An electromagnetic air pump of 5.2 kg hums day and night in the rear bay of a laser cutter, and this part carries it across the gap between two frame tubes. Take the point midway between the pump's two fixing holes as the datum. The holes lie at −160 and +160 mm along the part, are 6.6 mm wide and go through a foot 3 mm thick and 100 mm wide. The tubes' tops are level with each other, have edges rounded to 10 mm and cover −265 to −185 mm and +220 to +300 mm. The part is welded to them, and the pump must come off from above with nobody holding a nut below. 150 are made a year.

A bridge with threads in it is all that is needed, so I use bright flat bar of S235, 100 × 6 mm, sawn to 505 mm. It runs from −235 to +270 mm and so laps 50 mm over each tube, enough for a weld along its edges. The width matches the pump's foot.

The two holes at ±160 mm are tapped M6 right through. An M6 × 10 screw passes the 3 mm foot and fills all 6 mm of thread, so no nut is needed underneath.

The span looks soft for 6 mm bar, but the pump's feet stand only 25 and 60 mm from the tubes' inner edges. With 26 N on each, the bar bends by less than 0.1 mm, even if its ends were free to turn.

CAD program (FreeCAD, mm):

```python
"""Bay bearer."""

import FreeCAD as App
import Part
from FreeCAD import Vector

REAR = 105
DECK_END = 670
BAY_X = 370
BAY_FOOT = 160
BEARER = (100, 6)

x0 = REAR + 30 - BAY_X
x1 = DECK_END - 30 - BAY_X

bearer = Part.makeBox(x1 - x0, BEARER[0], BEARER[1], Vector(x0, -BEARER[0] / 2, 0))
holes = [Part.makeCylinder(6 / 2, BEARER[1], Vector(x, 0, 0)) for x in (-BAY_FOOT, BAY_FOOT)]

result = bearer.cut(holes)
Part.show(result)
```
